Please design the floor of a sampler's housing, which ties its four walls together and carries about 7 kg. Sizes run back from the front panel's outer face, sideways from the middle, and up from the plinth.

- Plinth: M4 threads at 19 and 87 back, 175 each side; screws go in from above. It is open between.
- End walls: inner faces at 189.5 each side, with 4.5 mm holes at 20 and 85 back, 14 up. Their folded edges start 27 up.
- Front panel: inner face 1.5 back. Rear panel: inner face 104 back. Both take M3 screws from outside at 125 each side, 15 up.
- An M4 earth stud stands at 45 back, 140 to the left.

Splashed liquid drips in along a line 5 back and must run out into the tray below. 400 a year.

All four walls are screwed on from outside, so the floor needs an upright edge on every side with threads in it. I laser-cut it from 1.5 mm galvanised steel and fold up four flanges, 24 high. They end 3 below the end walls' folded edges.

The corners are cut out by 7 x 4.5, so that the flanges fold without meeting. Sheet of 1.5 is too thin for useful threads; the flanges get holes for clinch nuts, 4.2 for M3 and 5.4 for M4, at the walls' screw positions. The floor has four 4.5 mm holes over the plinth's threads and a 4 mm hole for the earth stud.

Two 6 mm drains lie 14 back, 60 each side of the middle, close behind the line where liquid drips in. The plinth is open there, so it falls into the tray.

CAD program (build123d, mm):

```python
"""Base pan. Liquid that drips in behind the front panel drains through it into the tray.
x = 0 is the front panel's outer face, and sizes back from it are negative."""

import math
from build123d import *

X, Y, Z = Vector(1, 0, 0), Vector(0, 1, 0), Vector(0, 0, 1)  # forward, to the right, up
SIDES = (-1, 1)
CLEAR = {3: 3.4, 4: 4.5, 5: 5.5}
CLINCH = {3: (4.2, 6.3, 1.5), 4: (5.4, 7.9, 2)}  # self-clinching nut: hole, body, height
PLINTH_BOLTS = [(x, s * 175) for s in SIDES for x in (-19, -87)]
DEPTH = 106
HALF = 191.5
FRONT_T = 1.5
COVER_T = 1
PAN_T = 1.5
PLATE_T = 2
REAR_X = -DEPTH + 2 * COVER_T  # inner face of the rear panel
INSIDE = HALF - PLATE_T
PAN_HALF, PAN_FLANGE, PAN_EARTH_AT, PAN_END_IN = 185, 24, (-45, -140), 7
PAN_DRAINS, PAN_DRAIN_D = [(-14, s * 60) for s in SIDES], 6
PLATE_SCREWS = [(x, 14) for x in (-20, -85)]
PAN_SCREWS = [(s * 125, 15) for s in SIDES]
UP = (Align.CENTER, Align.CENTER, Align.MIN)


def facing(point, way):
    """A place whose z axis points that way."""
    return Plane(origin=point, z_dir=way).location


def block(x0, x1, y0, y1, z0, z1, mode=Mode.ADD):
    with Locations(((x0 + x1) / 2, (y0 + y1) / 2, (z0 + z1) / 2)):
        Box(abs(x1 - x0), abs(y1 - y0), abs(z1 - z0), mode=mode)


def drill(points, way, d, depth, tip=False):
    """Holes that go in from these points along way; with tip they end in the drill's point."""
    with Locations(*[facing(p, way) for p in points]):
        Cylinder(d / 2, depth, align=UP, mode=Mode.SUBTRACT)
    if tip:
        with Locations(*[facing(Vector(p) + way * depth, way) for p in points]):
            Cone(d / 2, 0, 0.3 * d, align=UP, mode=Mode.SUBTRACT)


def flange(a, b, web, inward, length, t, radius=None, angle=90, relief=(0, 0), wrap=0):
    """An edge flange on the outside corner line a to b. web points into the parent face and inward through it.
    relief: slots beside its two ends; wrap: how far the leg runs on past them to close a corner."""
    a, b, outer, turn = Vector(a), Vector(b), (radius or t) + t, math.radians(angle)
    plane = Plane(origin=a, x_dir=web, z_dir=web.cross(inward))
    run, back = (b - a).normalized(), outer * math.tan(turn / 2)
    leg, centre = Vector(-math.cos(turn), math.sin(turn)), Vector(back, outer)
    on = lambda r, share: centre + Vector(-math.sin(turn * share), -math.cos(turn * share)) * r
    for start, size, reach in ((0, (b - a).length, back), (-relief[0], relief[0], back + t), ((b - a).length, relief[1], back + t)):
        if size:
            with BuildSketch(Plane(origin=a + run * start, x_dir=web, z_dir=plane.z_dir)) as corner:
                Rectangle(reach, t, align=Align.MIN)
            extrude(corner.sketch, size, dir=run, mode=Mode.SUBTRACT)
    with BuildSketch(plane) as bend:
        with BuildLine():
            ThreePointArc(*[on(outer, k) for k in (0, 0.5, 1)])
            ThreePointArc(*[on(outer - t, k) for k in (0, 0.5, 1)])
            Line(on(outer, 0), on(outer - t, 0))
            Line(on(outer, 1), on(outer - t, 1))
        make_face()
    extrude(bend.sketch, (b - a).length, dir=run)
    with BuildSketch(Plane(origin=a - run * wrap, x_dir=web, z_dir=plane.z_dir)) as wall:
        Polygon(on(outer, 1), on(outer - t, 1), on(outer - t, 1) + leg * (length - back), on(outer, 1) + leg * (length - back), align=None)
    extrude(wall.sketch, (b - a).length + 2 * wrap, dir=run)


t, rear, front = PAN_T, REAR_X + PAN_END_IN, -FRONT_T - PAN_END_IN
with BuildPart() as pan:
    block(REAR_X, -FRONT_T, -PAN_HALF, PAN_HALF, 0, t)
    block(rear, front, -INSIDE, INSIDE, 0, t)
    for x, web in ((REAR_X, X), (-FRONT_T, -X)):
        flange((x, -PAN_HALF, 0), (x, PAN_HALF, 0), web, Z, PAN_FLANGE, t)
    for s in SIDES:
        flange((rear, s * INSIDE, 0), (front, s * INSIDE, 0), Y * -s, Z, PAN_FLANGE, t)
    drill([(*p, 0) for p in PLINTH_BOLTS], Z, CLEAR[4], t)
    drill([(*p, 0) for p in PAN_DRAINS], Z, PAN_DRAIN_D, t)
    drill([(*PAN_EARTH_AT, 0)], Z, 4, t)
    drill([(0, *p) for p in PAN_SCREWS], -X, CLINCH[3][0], DEPTH)
    drill([(x, -INSIDE, h) for x, h in PLATE_SCREWS], Y, CLINCH[4][0], 2 * INSIDE)

result = pan.part
```
